The electrical bay of a rescue drone is a six-sided open tub of 1.5 mm sheet. Its walls do not meet at the corners, and each corner needs a closure.

- The outer faces of two neighbouring walls stand at 120 degrees to each other, measured inside the tub. Each wall stops 4.6 mm short of the line where those faces would meet.
- The walls rise 145 mm from the tub's underside. A clip-on seal covers their top 9 mm.
- On one of the two walls, the flange of a cable entry begins 35 mm from that meeting line.
- The tub's floor ends about 3 mm inside the corner. Water must be able to leave there.
- The closure keeps out spray and carries no load.
- It lives outdoors, from -20 to +40 °C.
- 900 are needed a year.

This is a cover strip for an 8 mm gap, so it is one piece of 1.5 mm 5052-H32 sheet, laser-cut, bent once through 60 degrees and powder-coated. It lies against the outside of both walls and is bonded there.

Each leg is 30 mm long. That puts about 25 mm on the wall for the adhesive, and still stops short of the cable entry's flange at 35 mm.

The strip is 136 mm high. It starts level with the tub's underside and ends where the seal begins, so the seal grips a single sheet along each wall, and bridges the 8 mm gap at the corner by itself. The foot stays open: the floor's corner does not reach the bend, and the gap between them is the drain.

The inside bend radius is one thickness, which this soft sheet takes without cracking. There are no holes, and the two legs are equal, so it fits either way up.

The part in CadQuery (millimetres):

```python
"""Tub corner, drawn lying on the outside of one leg: its height runs from the foot at Y = 0 to Y = -136."""

import math
import cadquery as cq

TUB_T = 1.5
TUB_CORNER_LEG, TUB_CORNER_H = 30, 136


def sin(degrees):
    return math.sin(math.radians(degrees))


def cos(degrees):
    return math.cos(math.radians(degrees))


leg, mid = TUB_CORNER_LEG, TUB_T / 2
miter = mid * sin(30) / cos(30)
tip_x, tip_z = leg * cos(60), mid + leg * sin(60)

# The section of a bent sheet; the inside radius is one thickness.
corner = (
    cq.Workplane("XZ")
    .polyline([
        (-leg, 0),
        (miter, 0),
        (tip_x + mid * sin(60), tip_z - mid * cos(60)),
        (tip_x - mid * sin(60), tip_z + mid * cos(60)),
        (-miter, TUB_T),
        (-leg, TUB_T),
    ])
    .close()
    .extrude(TUB_CORNER_H)
    .edges(cq.selectors.NearestToPointSelector((-miter, -TUB_CORNER_H / 2, TUB_T)))
    .fillet(TUB_T)
    .edges(cq.selectors.NearestToPointSelector((miter, -TUB_CORNER_H / 2, 0)))
    .fillet(2 * TUB_T)
)

result = corner
```
